The liner of a mixing valve (4,000 a year, 8.6 bar, 82 °C) guides an 18.97 mm piston whose front edge meters cold and whose 9 mm rubber seal, 27.3 mm behind that edge, shuts off hot; 0.9 mm of stroke takes it from one shut to the other, and cold may leak past at no more than 1.9 L/min. From the datum, its seat in the body, it screws into M26 × 1 between 2.7 and 8.5 mm behind, passes a cold chamber to 24 mm, seals in a 23 mm bore from 25.5 to 34 mm and ends in a hot chamber that closes at 40.5 mm; a 27.8 mm bore at the datum takes its front seal. Ahead, it must end within 18 mm, admit a 20 mm baffle and take an inch socket no more than 33 mm across outside; a 17.2 mm return spring rests on its floor, and boring tools cannot leave a raised lip there.

Leakage and the 0.9 mm stroke both depend on this one piece, so bore, cold slots and hot seat are all cut in it. It is turned from phosphor bronze bar, milled, and honed last to 19 mm H5, which gives the piston 0.030 mm of play or a little more. 

The slots start 28.2 mm ahead of the hot seat: the piston's 27.3 mm plus the stroke. They are two straight cuts, 3 mm long, that leave bars 13 mm wide and open 31 mm of edge, so a small movement passes enough water. Hot pressure pushes on the tail with 357 N, about 6.5 MPa in those bars.

With no lip possible, the seat is a flat floor with a 7.5 mm hole, which the seal laps by 0.75 mm. A 15/16 in hexagon ahead of the 30.5 mm collar takes the socket, and grooves behind the collar and on the tail hold O-rings.

The part in FreeCAD (millimetres):

```python
"""Liner: z rises to the rear from its front end; the datum, the collar's rear face, is at z = 15."""

import math

import FreeCAD as App
import Part
from FreeCAD import Vector

LINER_THREAD = (26, 1)
COLLAR_RING = (24, 2)
TAIL_RING = (20, 1.5)
SQUEEZED = 0.8
GLAND_WIDE = 1.35
LEAD = (0.6, 1.5)
EDGE = 0.4
TAIL_BORE = 23
LINER_AF, LINER_HEX, LINER_HEX_D, COLLAR_D, COLLAR_T, LINER_SCREWED = 23.8, 6, 26.5, 30.5, 3.5, 8  # 15/16 in socket
LINER_D, LINER_L, LINER_END, TAIL_Z, NOSE_D, NOSE_L = 22.9, 53, 1.5, 43, 23, 5.5
MOUTH_D, MOUTH_L, BORE_D, BORE_L, WELL_D, HOT_SEAT_D = 20.5, 13.5, 19, 41, 17.6, 7.5
COLD_SLOT, SLOT_BARS = (23.3, 26.3), 13
COLLAR_Z = NOSE_L + LINER_HEX + COLLAR_T


def gland(ring):
    """Depth of an O-ring's groove from the face that it seals on, and its width."""
    return SQUEEZED * ring[1], GLAND_WIDE * ring[1]


def half_section(points):
    """Half section through (radius, station) points, closed along the axis."""
    ends = [(0, z) for r, z in (points[-1], points[0]) if r]
    return points + ends


def windows(bars, start, end):
    """Two cuts straight across a sleeve, which leave bars of that width."""
    return [
        Part.makeBox(2 * COLLAR_D, COLLAR_D, end - start, Vector(-COLLAR_D, y, start))
        for y in (bars / 2, -bars / 2 - COLLAR_D)
    ]


def thread_start(thread, z, way):
    """The chamfer, down to the root, at the end z of a male thread that runs on that way."""
    return [(thread[0] / 2 - 0.7 * thread[1], z), (thread[0] / 2, z + way * 0.7 * thread[1])][::way]


LINER_NECK_R = LINER_THREAD[0] / 2 - 0.7 * LINER_THREAD[1]


def turned(corners):
    points = [Vector(r, 0, z) for r, z in corners]
    face = Part.Face(Part.makePolygon(points + points[:1]))
    return face.revolve(Vector(0, 0, 0), Vector(0, 0, 1), 360)


def groove(r, z, deep, wide):
    """A groove that starts at z in a face of radius r; a negative depth goes outward."""
    return [(r, z), (r - deep, z), (r - deep, z + wide), (r, z + wide)]


HEX_END = NOSE_L + LINER_HEX
LINER_FRONT = [(NOSE_D / 2, 0), (NOSE_D / 2, NOSE_L), (LINER_HEX_D / 2, NOSE_L + 2 * EDGE), (LINER_HEX_D / 2, HEX_END), (COLLAR_D / 2, HEX_END)]
LINER_BACK = [(COLLAR_D / 2, COLLAR_Z), (LINER_THREAD[0] / 2, COLLAR_Z), *thread_start(LINER_THREAD, COLLAR_Z + LINER_SCREWED, -1),
              (LINER_D / 2, COLLAR_Z + LINER_SCREWED), (LINER_D / 2, LINER_L - LEAD[1]), (LINER_D / 2 - LEAD[0], LINER_L)]
COLLAR_GROOVE = groove(LINER_THREAD[0] / 2, COLLAR_Z, LINER_THREAD[0] / 2 - LINER_NECK_R, gland(COLLAR_RING)[1])
TAIL_GROOVE = groove(TAIL_BORE / 2, TAIL_Z, *gland(TAIL_RING))
LINER_INSIDE = [
    (MOUTH_D / 2 + EDGE, 0), (MOUTH_D / 2, EDGE), (MOUTH_D / 2, MOUTH_L), (BORE_D / 2, MOUTH_L + 2), (BORE_D / 2, BORE_L), (WELL_D / 2, BORE_L + 1),
    (WELL_D / 2, LINER_L - LINER_END), (HOT_SEAT_D / 2, LINER_L - LINER_END), (HOT_SEAT_D / 2, LINER_L)]

hex_r = LINER_AF / 2 / math.cos(math.pi / 6)
hex_corners = [Vector(hex_r * math.cos(i * math.pi / 3), hex_r * math.sin(i * math.pi / 3), 0) for i in range(6)]
hexagon = Part.Face(Part.makePolygon(hex_corners + hex_corners[:1]))
around_hex = Part.makeCylinder(COLLAR_D, HEX_END).cut(hexagon.extrude(Vector(0, 0, HEX_END)))

liner = (
    turned(half_section(LINER_FRONT + LINER_BACK))
    .cut(turned(half_section(LINER_INSIDE)))
    .cut(turned(COLLAR_GROOVE))
    .cut(turned(TAIL_GROOVE))
    .cut(around_hex)
    .cut(windows(SLOT_BARS, *COLD_SLOT))
    .removeSplitter()
)

result = liner
Part.show(result)
```
